A 1,680 mm length of a solar drone's right wing, just inboard of the tip, needs an upper cover. Solar modules are taped on its inner half. Measure x aft from the leading edge, z up from the wing's flat underside, y outward from the first rib.

Requirements:
- Five ribs at a pitch of 420 mm support it. Their back runs straight between these points (x, z): 261, 118; 410, 122; 541, 116; 670, 101; 798, 78; 1,130, 1.5.
- A front skin of 0.15 mm polyester sheet ends at x 281; a solid strip lies under the rear 25 mm.
- The cells are stiff 125 mm squares and must lie flat.
- A 3.5 mm lead comes up to the modules at x 476, y 815.
- Suction up to 50 Pa, strong sun, -60 to 50 °C.
- Lowest possible weight.
- Two a year.

Polyester film of 0.036 mm is light, and it can be bonded to the ribs and drawn tight with heat. Plain polyester turns brittle in strong sun, so the film must be a UV-stabilised grade. The sheet is 1,680 mm along the span and about 881 mm along the back.

The ribs turn by 4° at each of the first three corners and by 2.4° at the fourth. The film is creased warm to the same angles with a 20 mm radius. It then lies down on the ribs without being forced, and every cell in the first four rows gets a flat 129 mm wide.

Its front edge starts at x 261 and laps 20 mm over the front skin. The rear edge runs to x 1,130, so the whole 25 mm strip is there to bond on.

One 8 mm hole at x 476, y 815 brings the lead up under the modules. The hole and the creases give the piece a hand, so it fits the right wing only. It is cut flat by laser before creasing.

CAD program (CadQuery, mm):

```python
"""Right outer upper film.

x runs aft from the leading edge, y up from the wing's flat underside, and z inboard from the film's middle, which is 840 mm out from the first rib.
"""

import math
import cadquery as cq

FILM = 0.036  # polyester covering
LAP = 20  # of the film on a leading edge
CREASE_R = 20  # where the film passes over a rib's corner
EDGE_T = 1.5
CHORD = 1130
BAY = 420
OUTER_BAYS = 9
AILERON_BAYS = 5
TIP_BAYS = OUTER_BAYS - AILERON_BAYS
NOSE_R, NOSE_LAND = 18, 72  # aerofoil: nose radius, and how far the leading edge shell reaches under the wing
NOSE_ARCS = [(125, NOSE_R), (29, 110), (24.5, 520)]  # turn and radius, from below round the nose
FACET, FACET_TURN = 129, 4  # each of the first four rows of cells lies on a flat of its own
LEAD_HOLE = 8
LEAD_AT = 25
JUMPER = (BAY + LEAD_AT, 7 * BAY - LEAD_AT)


def cos(degrees):
    return math.cos(math.radians(degrees))


def sin(degrees):
    return math.sin(math.radians(degrees))


def atan(rise, run):
    return math.degrees(math.atan2(rise, run))


def polar(radius, degrees):
    return cq.Vector(radius * cos(degrees), radius * sin(degrees))


def course(at, heading, moves):
    """Ends of a profile's lines and middles and ends of its arcs, each with the heading there."""
    stations = [(at, heading)]
    for straight, turn, radius in moves:
        at = at + polar(straight, heading)
        stations.append((at, heading))
        if turn:
            centre = at + polar(radius, heading - 90)
            for _ in range(2):
                heading -= turn / 2
                at = centre + polar(radius, heading + 90)
                stations.append((at, heading))
    return stations


def trace(sketch, points):
    """Draw alternate lines and arcs, from the first point on."""
    sketch = sketch.lineTo(*points[1])
    for middle, arc_end, line_end in zip(points[2::3], points[3::3], points[4::3]):
        sketch = sketch.threePointArc(middle, arc_end).lineTo(*line_end)
    return sketch


WING_NOSE = (cq.Vector(NOSE_R + NOSE_LAND, 0), 180, [(NOSE_LAND, *NOSE_ARCS[0]), (1, *NOSE_ARCS[1]), (1, *NOSE_ARCS[2])])
BACK_START = course(*WING_NOSE)[-1]
FACETS = [(LAP + FACET, FACET_TURN, CREASE_R), (FACET, FACET_TURN, CREASE_R), (FACET, FACET_TURN, CREASE_R)]
KNEE, KNEE_HEADING = course(*BACK_START, [*FACETS, (FACET, 0, 0)])[-1]
TAIL_SLOPE = atan(KNEE.y - EDGE_T, CHORD - KNEE.x)
FACETS.append((FACET, TAIL_SLOPE + KNEE_HEADING, CREASE_R))
RUN_START = course(*BACK_START, FACETS)[-1][0]

# The wing's back, from the leading edge shell to the trailing edge
BACK = course(*BACK_START, [*FACETS, ((CHORD - RUN_START.x) / cos(TAIL_SLOPE), 0, 0)])
inner = [at.toTuple()[:2] for at, heading in BACK]
outer = [(at + polar(FILM, heading + 90)).toTuple()[:2] for at, heading in BACK]

SECOND_END, BUS_HEADING = BACK[4]
BUS_AT = SECOND_END + polar(FILM, BUS_HEADING + 90) - polar(FACET / 2, BUS_HEADING)  # the bus ribbons run along the second row

bays = TIP_BAYS
lead = (AILERON_BAYS + TIP_BAYS / 2) * BAY - JUMPER[1]

section = trace(cq.Workplane("XY").moveTo(*inner[0]), inner).lineTo(*outer[-1])
film = trace(section, outer[::-1]).close().extrude(bays * BAY / 2, both=True)

lead_plane = cq.Plane(
    origin=BUS_AT + cq.Vector(0, 0, lead),
    xDir=cq.Vector(0, 0, 1),
    normal=polar(1, BUS_HEADING + 90),
)
lead_hole = cq.Workplane(lead_plane).circle(LEAD_HOLE / 2).extrude(1, both=True)

result = film.cut(lead_hole)
```
